- Carries two live charging strips at the back of a robot, and gives way when it backs onto its dock.
- Datum: the plate's centre, X across the robot, Y up.
- It slides on two fixed 5.94 mm steel pins at X = ±40, which stop it on a 9 mm shoulder.
- The strips lie at Y = ±14. They are 10 mm wide, with feet reaching to X = ±57 and 3.4 mm holes at X = ±51.
- Behind each strip a plastic block plugs in with a tenon 20 mm long, 7 mm deep and nominally 8 mm thick. The thickness varies with the sheet.
- The strips carry 29.4 V and must be insulated from each other and from the pins.
- The dock pushes with up to 80 N, sometimes on one end only, which then goes in 5 mm.
- 1,000 a year.

It must insulate and slide on steel without grease, and acetal does both. I cut it from 8 mm sheet by laser, 116 x 46 mm, and drill the round holes.

The pin bores are 6.8 mm. With one end pressed in 5 mm over the 80 mm pitch, the plate tilts 3.6 degrees. The bore then leaves 6.8 cos 3.6 - 8 sin 3.6 - 5.94 = 0.34 mm, more than the 0.16 mm by which the tilted pitch shortens. It therefore does not jam.

Two mortises, 20.2 x 8.6 mm, take the tenons. The 0.6 mm across is for the scatter of the sheet's thickness. The tenons end 1 mm short of the back face.

Four 3.4 mm holes at X = ±51, Y = ±14 take through screws for the strips, and the cables can be fixed to the same screws behind.

CAD program (OpenSCAD, mm):

```openscad
// Contact carrier.

$fn = 96;

SIDES = [1, -1];  // left, right
CLEAR_M3 = 3.4;  // ISO 273 medium
CONTACT_PITCH = 28;
CONTACT_HOLES = 102;
CARRIER = [116, 46, 8];
CARRIER_R = 3;
BACKER_TENON = [20, 7];
BACKER_PLAY = 0.2;
BACKER_SIDE_PLAY = 0.6;  // the tenon is as thick as the acetal sheet comes
GUIDE_PITCH = 80;
CARRIER_BORES = [for (s = SIDES) [s * GUIDE_PITCH / 2, 0]];
CARRIER_BORE_D = 6.8;


// The four corners of a hole pattern about (x, y).
function grid(pitch, x = 0, y = 0) =
    [for (k = SIDES, s = SIDES) [x + k * pitch[0] / 2, y + s * pitch[1] / 2]];


module circles(d, points) {
    for (p = points)
        translate(p) circle(d = d);
}


linear_extrude(CARRIER[2])
    difference() {
        offset(r = CARRIER_R)
            square([CARRIER[0] - 2 * CARRIER_R, CARRIER[1] - 2 * CARRIER_R], center = true);
        for (s = SIDES)
            translate([0, s * CONTACT_PITCH / 2])
                square([BACKER_TENON[0] + BACKER_PLAY, CARRIER[2] + BACKER_SIDE_PLAY], center = true);
        circles(CARRIER_BORE_D, CARRIER_BORES);
        circles(CLEAR_M3, grid([CONTACT_HOLES, CONTACT_PITCH]));
    }
```
